A welding torch has to sit beside a robot's hollow tool flange, because its cable comes out through the middle. Measure from the flange's axis and face. The flange is 80 mm across with a 50 mm bore, four M6 threads on a 63 mm circle and a 6 mm pin at 31.5 mm, midway between two threads on the side away from the torch. A plastic bush pressed into the bore ends 2.5 mm below the face and must not work its way out.

The torch's round base is 48 mm across, with three M5 threads on a 26 mm circle. A 22 mm cable, a 10 mm hose and a 5 mm lead pass side by side. The torch should stand as close to the axis as it can and come off together with its mount, from the front. Moments stay under 44 N m, amid spatter. 600 a year.

Access to the M6 screws decides the offset. With the torch 42 mm from the axis, its base clears the nearest 10 mm screw heads by 0.8 mm; at 40 mm it would overlap them by 0.5 mm. So the torch stays on the bracket, and four screws from the front release both.

The plate is 12 mm of 6061, light at the end of the arm, milled and anodised. Where two of the torch's sunk screws cross it, about 40 mm of its width is left, and 44 N m gives 44,000 / (40 × 12² / 6) ≈ 46 MPa.

The torch's M5 heads are sunk 6 mm into the back, since two of them lie over the flange. A 2 mm spigot, 49.85 mm across, centres the bracket in the bore and also shuts the bush in.

The cable hole is 34 mm and sits 5 mm away from the torch. Cable, hose and lead fit in it side by side, and 5 mm of flat face remains to the torch's base. Both mouths of this hole are rounded to 1 mm, since sharp ones would chafe all three as the wrist moves. The spigot's end keeps 1.9 mm at its thinnest and still shuts the bush in. A reamed hole for the pin returns the torch to the same angle.

The model, in FreeCAD:

```python
"""Torch bracket."""

import math

import FreeCAD as App
import Part
from FreeCAD import Vector

CLEAR = {3: 3.4, 4: 4.5, 5: 5.5, 6: 6.6, 8: 9, 10: 11, 12: 13.5, 16: 18}
SINK = {3: 6.5, 4: 8, 5: 10, 6: 11, 8: 15, 10: 18, 12: 20}


def polar(radius, angle, centre=(0, 0)):
    return centre[0] + radius * math.cos(math.radians(angle)), centre[1] + radius * math.sin(math.radians(angle))


def circle_of(pcd, count, start=0, centre=(0, 0)):
    return [polar(pcd / 2, start + 360 * k / count, centre) for k in range(count)]


def cylinders(places, d, bottom, top):
    """Upright cylinders of diameter d between two levels."""
    return [Part.makeCylinder(d / 2, top - bottom, Vector(u, v, bottom)) for u, v in places]


J6_BORE = 50
TOOL_D = 80
TOOL_SCREWS = circle_of(63, 4, 45)
TOOL_PIN = (-31.5, 0)
TORCH_Y = 42
BRACKET_T = 12
SENSOR_D = 48
SENSOR_SCREWS = circle_of(26, 3, 0, (42, 0))
BRACKET_SPIGOT, BRACKET_PLAY, BRACKET_SINK = 2, 0.15, 6
CABLE_HOLE, CABLE_MOUTH = 34, 1  # diameter, and the radius round both mouths


def bracket_outline():
    """A face round the tool flange and the sensor, as a belt lies."""
    big, small = TOOL_D / 2, SENSOR_D / 2 + 2
    side = math.degrees(math.acos((big - small) / TORCH_Y))
    a = Vector(*polar(big, side), 0)
    b = Vector(*polar(big, -side), 0)
    c = Vector(*polar(small, -side, (TORCH_Y, 0)), 0)
    d = Vector(*polar(small, side, (TORCH_Y, 0)), 0)
    return Part.Face(Part.Wire([
        Part.Arc(a, Vector(-big, 0, 0), b).toShape(),
        Part.LineSegment(b, c).toShape(),
        Part.Arc(c, Vector(TORCH_Y + small, 0, 0), d).toShape(),
        Part.LineSegment(d, a).toShape(),
    ]))


def bracket_cuts():
    below, above = -BRACKET_SPIGOT - 0.5, BRACKET_T + 0.5
    return [
        *cylinders([(-5, 0)], CABLE_HOLE, below, above),
        *cylinders(TOOL_SCREWS, CLEAR[6], below, above),
        *cylinders(SENSOR_SCREWS, CLEAR[5], below, above),
        *cylinders(SENSOR_SCREWS, SINK[5], -0.5, BRACKET_SINK),
        *cylinders([TOOL_PIN], 6, below, above),
        *cylinders(TOOL_SCREWS, SINK[6], BRACKET_T - BRACKET_SINK, above),
    ]


bracket = bracket_outline().extrude(Vector(0, 0, BRACKET_T))
spigot = Part.makeCylinder((J6_BORE - BRACKET_PLAY) / 2, BRACKET_SPIGOT, Vector(0, 0, -BRACKET_SPIGOT))
bracket = bracket.fuse(spigot).removeSplitter()
for tool in bracket_cuts():
    bracket = bracket.cut(tool)
bracket = bracket.removeSplitter()

mouths = [e for e in bracket.Edges if isinstance(e.Curve, Part.Circle) and abs(e.Curve.Radius - CABLE_HOLE / 2) < 1e-3]
bracket = bracket.makeFillet(CABLE_MOUTH, mouths)  # cable, hose and lead rub here

result = bracket
Part.show(result)
```
